The fan of a cleaning robot blows into a small box that is closed at one end. An insert in the open end should quieten and spread the jet before it leaves.

- Box mouth (datum): 10.75 x 28.7 mm inside, corners of 1 mm radius; the walls close in by about 0.1 mm over the first 6 mm.
- The fan's outlet butts on the box round a slot in one side, which is open to the mouth. Its rim ends 6.5 mm inside the mouth and its opening 8.5 mm; the insert must not cover the opening.
- Nothing may stand out of the mouth.
- Filtered, warm air; steady flow for an hour at a time.
- The insert must stay put without any added part, and go in by hand.
- 200,000 a year.

Open foam slows and spreads the jet over the whole mouth while letting air through. It is cut from sheet on a steel-rule die, so the shape stays a plain rectangle of constant thickness.

The sheet is 6 mm thick. That fills the space between the mouth and the rim of the fan's outlet and leaves 0.5 mm, so the jet first enters the empty part of the box and then turns through the foam. A sheet of more than 8.5 mm would stand in front of the outlet's opening.

The outline is 12.2 x 30.3 mm, 1.45 mm and 1.6 mm more than the mouth. The squeeze holds the piece by friction, without glue, and, away from the outlet's slot, closes the edge where air would otherwise slip past. A steel-rule die cuts soft foam to about ±0.5 mm, which leaves a squeeze of at least 0.95 mm and 1.1 mm. With an outline only 0.25 mm and 0.4 mm over the mouth, a piece could come out 0.25 mm narrower than the mouth, and the jet could blow it out. The corners have the box's 1 mm radius.

CAD program (build123d, mm):

```python
"""Silencer foam. Its inner face is z = 0 and the box's mouth lies at z = 6; x and y count from the robot's origin, not from the mouth."""

import math
from build123d import *

DRAFT = 0.55
FAN_X = -12
SILENCER, SILENCER_Z, SILENCER_FOAM = (FAN_X + 30, 31.4, -46.5, -71), (56, 87.5), 6


def outline(corners, r=0):
    area = sum(a[0] * b[1] - a[1] * b[0] for a, b in zip(corners, [*corners[1:], corners[0]]))
    face = Face(Wire.make_polygon(corners if area > 0 else corners[::-1]))
    return [face.fillet_2d(r, face.vertices()) if r else face]


def rect(x0, x1, y0, y1, r=0, grow=0):
    (x0, x1), (y0, y1) = sorted((x0, x1)), sorted((y0, y1))
    return outline([(x0 - grow, y0 - grow), (x1 + grow, y0 - grow), (x1 + grow, y1 + grow), (x0 - grow, y1 + grow)], r)


def extruded(sketch, z0, z1, draft=0.0, plane=Plane.XY):
    """Solids with the sketch's outline at z0, which narrow toward z1 by the draft."""
    solids = []
    for face in sketch:
        solid = Solid.extrude(Pos(0, 0, z0) * face, (0, 0, z1 - z0))
        if draft:
            walls = [f for f in solid.faces() if abs(f.normal_at().Z) < 0.5]
            solid = solid.draft(walls, Plane((0, 0, z0), z_dir=(0, 0, math.copysign(1, z1 - z0))), draft)
        solids.append(plane.location * solid)
    return solids


def boss(sketch, z0, z1, plane=Plane.XY, draft=DRAFT):
    add(extruded(sketch, z0, z1, draft, plane))


def plate(sketch, z0, z1, plane=Plane.XY):
    boss(sketch, z0, z1, plane, 0)


with BuildPart() as foam:
    plate(rect(*SILENCER[:2], *SILENCER_Z, 1, -0.6), 0, SILENCER_FOAM)  # so far over the mouth that the smallest piece from the die is still squeezed

result = foam.part
```
